We need the shaft of a 1.3 kW servo motor, 40,000 a year. Positions are from the mounting face, positive toward the rear.

- Output: 24 h6 from -58 to -18, for an 8 x 7 x 25 key, 4 mm deep; M5 thread, 12 mm deep.
- Front bearing: 30 mm bore, -0.5 to 15.5, held on the shaft both ways; a 30 x 1.5 circlip goes in front.
- Rotor core: 32 mm bore (+0.025/-0.045), 24 to 76, with a tab 4.94 wide and 1.8 deep; a 3 mm ring of 31.99 bore at each end.
- Rear bearing: 20 mm bore, 95 to 109, pushed forward by a 145 N spring.
- A 15 mm hole in a wall, from 111.5 to 121.5.
- Encoder hub: 8 mm bore, 7 deep, seated at 119; M3 centre screw and a 1.5 mm dowel at radius 5.5.

The tip takes 686 N radially and 343 N of thrust either way. Peak torque is 23.3 N m, top speed 3000 rpm.

The diameters rise to a collar and fall again, so each part slides on from its own end. I turn the shaft from C45 bar, mill both keyways, and grind the output, seats and tail between centres so that they run true to each other.

The 37 mm collar, from 15.5 to 21 mm, is the stop for the front bearing on one side and for the rotor's first ring on the other. The core's seat is 32.04 mm, which keeps even the loosest core tight. A 26 mm step stops the rear bearing. Reliefs 2 mm wide and 0.3 mm deep let the grinding wheel run out at both bearing shoulders.

The tip load gives 27.4 N m at the end of the 24 mm length. Put on the 20 mm circle that the keyway leaves, that is 35 MPa; peak torque adds 15 MPa in shear. C45 needs no hardening for that.

Behind the rear bearing a 14 mm neck clears the wall's hole by 0.5 mm all round, and its end face seats the hub.

The model, in CadQuery:

```python
"""Shaft. z = 0 is the motor's mounting face; both keyways face +X."""

import math
import cadquery as cq

LEAD_IN = 0.5
PILOT_H = 6
STACK_AT = 24
STACK_L = 52
STACK_END = STACK_AT + STACK_L
CORE_SEAT = 32
CORE_FIT = 0.04
TAB_SLOT, TAB_DEPTH = 5, 2
BALANCE_T = 3
FRONT_BEARING = (30, 62, 16)
FRONT_BEARING_AT = -0.5
REAR_BEARING = (20, 47, 14)
REAR_BEARING_AT = 95
SEAT_FIT = 0.01
RETAINER_AT = FRONT_BEARING_AT + FRONT_BEARING[2]
CLIP_GROOVE_D = 28.6
CLIP_GROOVE_W = 1.6
WAVE_AT = REAR_BEARING_AT + REAR_BEARING[2]
SHAFT_OUT = 58
SHAFT_D = 24
SHAFT_FIT = 0.01
SHAFT_L = 40
STEP_D = 28
KEY_W = 8
KEY_L = 25
KEYWAY_DEPTH = 4
COLLAR_D, REAR_STEP_D, NECK_SHAFT_D, TAIL_D, TAIL_AT, TAIL_L = 37, 26, 14, 8, 119, 6.5
RELIEF_W = 2
RELIEF_DEPTH = 0.3
CENTRE_SINK = 1.5
DOWEL_D = 1.5
DOWEL_R = 5.5
DOWEL_DEPTH = 3
END_TAP = (5, 0.8, 12, 15)
TAIL_TAP = (3, 0.5, 9, 11)


def lean(height, angle):
    return height * math.tan(math.radians(angle))


def turned(points):
    """A solid of revolution about Z through corners (radius, z)."""
    return cq.Workplane("XZ").polyline(points).close().revolve(360, (0, 0), (0, 1))


def tapped_hole(d, pitch, thread, depth):
    """A blind tapped or reamed hole, down from z = 0."""
    core = (d - pitch) / 2
    return turned([(0, 0), (d / 2, 0), (d / 2, -thread), (core, -thread), (core, -depth), (0, -depth - core * 0.6)])


def pin(d, z0, z1, angle):
    """A drafted boss or core pin, d across at z0 and narrower at z1."""
    return turned([(0, z0), (d / 2, z0), (d / 2 - lean(abs(z1 - z0), angle), z1), (0, z1)])


SHAFT_LANDS = [(SHAFT_D - SHAFT_FIT, -SHAFT_OUT, SHAFT_L - SHAFT_OUT), (STEP_D, SHAFT_L - SHAFT_OUT, 1 - PILOT_H), (FRONT_BEARING[0] + SEAT_FIT, 1 - PILOT_H, RETAINER_AT),
               (COLLAR_D, RETAINER_AT, STACK_AT - BALANCE_T), (CORE_SEAT + CORE_FIT, STACK_AT - BALANCE_T, STACK_END + BALANCE_T + 1),
               (REAR_STEP_D, STACK_END + BALANCE_T + 1, REAR_BEARING_AT), (REAR_BEARING[0] + SEAT_FIT, REAR_BEARING_AT, WAVE_AT + LEAD_IN),
               (NECK_SHAFT_D, WAVE_AT + LEAD_IN, TAIL_AT), (TAIL_D - 0.01, TAIL_AT, TAIL_AT + TAIL_L)]
SHAFT_GROOVES = [(CLIP_GROOVE_D, FRONT_BEARING_AT - CLIP_GROOVE_W, CLIP_GROOVE_W), (FRONT_BEARING[0] - 2 * RELIEF_DEPTH, RETAINER_AT - RELIEF_W, RELIEF_W),
                 (REAR_BEARING[0] - 2 * RELIEF_DEPTH, REAR_BEARING_AT, RELIEF_W)]

outline = []
for d, start, end in SHAFT_LANDS:
    r = d / 2
    outline += [(r - LEAD_IN, start), (r, start + LEAD_IN)] if d <= COLLAR_D and start <= RETAINER_AT else [(r, start)]
    outline += [(r, end - LEAD_IN), (r - LEAD_IN, end)] if start >= RETAINER_AT else [(r, end)]
part = turned([(0, -SHAFT_OUT), *outline, (0, TAIL_AT + TAIL_L)])

for d, start, width in SHAFT_GROOVES:
    part = part.cut(turned([(d / 2, start), (COLLAR_D, start), (COLLAR_D, start + width), (d / 2, start + width)]))

for floor, width, start, end in ((SHAFT_D / 2 - KEYWAY_DEPTH, KEY_W, -SHAFT_OUT - KEY_W, KEY_L - SHAFT_OUT), (CORE_SEAT / 2 - TAB_DEPTH, TAB_SLOT, STACK_AT, STACK_END + 3 * BALANCE_T)):
    keyway = (
        cq.Workplane("YZ", origin=(floor, 0, (start + end) / 2))
        .slot2D(end - start + width, width, 90)
        .extrude(2 * KEYWAY_DEPTH)
    )
    part = part.cut(keyway)

for tool in (tapped_hole(*END_TAP), pin(END_TAP[0] + CENTRE_SINK, 0, -2, 30)):
    part = part.cut(tool.rotate((0, 0, 0), (1, 0, 0), 180).translate((0, 0, -SHAFT_OUT)))
for tool in (tapped_hole(*TAIL_TAP), pin(TAIL_TAP[0] + CENTRE_SINK, 0, -2, 30)):
    part = part.cut(tool.translate((0, 0, TAIL_AT + TAIL_L)))

dowel_hole = cq.Workplane("XY", origin=(DOWEL_R, 0, TAIL_AT)).circle(DOWEL_D / 2).extrude(-DOWEL_DEPTH)
result = part.cut(dowel_hole)
```
